- Keeps a sliding cargo box, and its snap-on lid, from rising in flight. One works on each side; 20 a year.
- Datum: the middle of a 20 mm square rail's outer face. The rail runs fore and aft, and its faces lean 27° from upright, the top toward the box.
- Two legs on the same face leave 175 mm free along the rail.
- The lid's level shoulder is 28.8 mm above the datum. Its outer edge is 16.1 mm in from the datum, toward the box, and its flat starts 2.4 mm further in.
- The lid's next step rises 25.1 mm in from the datum and must not be touched.
- The box must slide freely, yet rise less than 2 mm.
- Upward load: 40 N.

The part has to reach up from a leaning rail and end in a level edge over the lid. That is one bend in sheet, so I laser-cut it from 1.5 mm 5052-H32, which bends without cracking, and fold the lip by 63°.

The lip runs 1.2 mm above the shoulder: enough to slide under, and within the 2 mm allowed. It overlaps the lid's side by 6.6 mm and stops 2.4 mm short of the next step.

At 170 mm long, the strip leaves 2.5 mm to each leg and holds the lid along most of its side. Three rivets, 70 mm apart, fix it to the rail.

Two slots of 62 × 14 mm lighten the web. At their middle 46 mm of metal remains. There 40 N acts on a lever of up to 16 mm, which gives some 37 MPa, so the slots cost no useful strength.

The part in CadQuery (millimetres):

```python
"""Hold-down strip."""

from math import cos, radians, sin, tan
import cadquery as cq

TUBE = 25
SMALL_TUBE = 20
SHEET = 1.5
RIVET_HOLE = 3.3
HUB_Z = 556  # height of the legs' tops
SPLAY = 27
CROSSBAR_Z = 208
RAIL_DOWN = 244


def down_leg(z):
    """How far down a leg the height z lies."""
    return (HUB_Z - z) / cos(radians(SPLAY))


BOX_H = 140
BOX_Z = CROSSBAR_Z + TUBE / 2
LID_WALL = 1.2
STRIP_L, STRIP_LIP, STRIP_GAP, STRIP_RIVETS = 170, 6.5, 1.2, (-70, 0, 70)  # a strip on each rail laps the lid and holds the box down
STRIP_WINDOW = (14, 62)


def strip():
    """The web lies on a rail's outer face, between the legs: x up the legs from the rail's middle, z outward. Its lip is level."""
    bend = radians(90 - SPLAY)
    lip_z = BOX_Z + BOX_H + LID_WALL + STRIP_GAP + TUBE / 2 * sin(radians(SPLAY))
    top = RAIL_DOWN - down_leg(lip_z) - SHEET * tan(bend / 2)
    low = 2 - SMALL_TUBE / 2

    def on_lip(radius, along):
        """A profile point on the lip, by its distance from the bend's axis and from the bend's end."""
        return (
            top + radius * sin(bend) + along * cos(bend),
            -SHEET + radius * cos(bend) - along * sin(bend),
        )

    body = (
        cq.Workplane("XZ")
        .moveTo(low, 0)
        .lineTo(top, 0)
        .tangentArcPoint(on_lip(SHEET, 0), relative=False)
        .lineTo(*on_lip(SHEET, STRIP_LIP))
        .lineTo(*on_lip(2 * SHEET, STRIP_LIP))
        .lineTo(*on_lip(2 * SHEET, 0))
        .tangentArcPoint((top, SHEET), relative=False)
        .lineTo(low, SHEET)
        .close()
        .extrude(STRIP_L / 2, both=True)
    )

    # round outer corners of the web and the lip
    body = body.edges("|Z").fillet(4)
    body = body.faces("<Z").edges("#Y").fillet(4)

    rivets = (
        cq.Workplane("XY")
        .pushPoints([(0, y) for y in STRIP_RIVETS])
        .circle(RIVET_HOLE / 2)
        .extrude(SHEET)
    )
    window_y = (STRIP_WINDOW[1] + 14) / 2
    windows = (
        cq.Workplane("XY")
        .pushPoints([(top / 2, -window_y), (top / 2, window_y)])
        .slot2D(STRIP_WINDOW[1], STRIP_WINDOW[0], 90)
        .extrude(SHEET)
    )
    return body.cut(rivets).cut(windows)


result = strip()
```
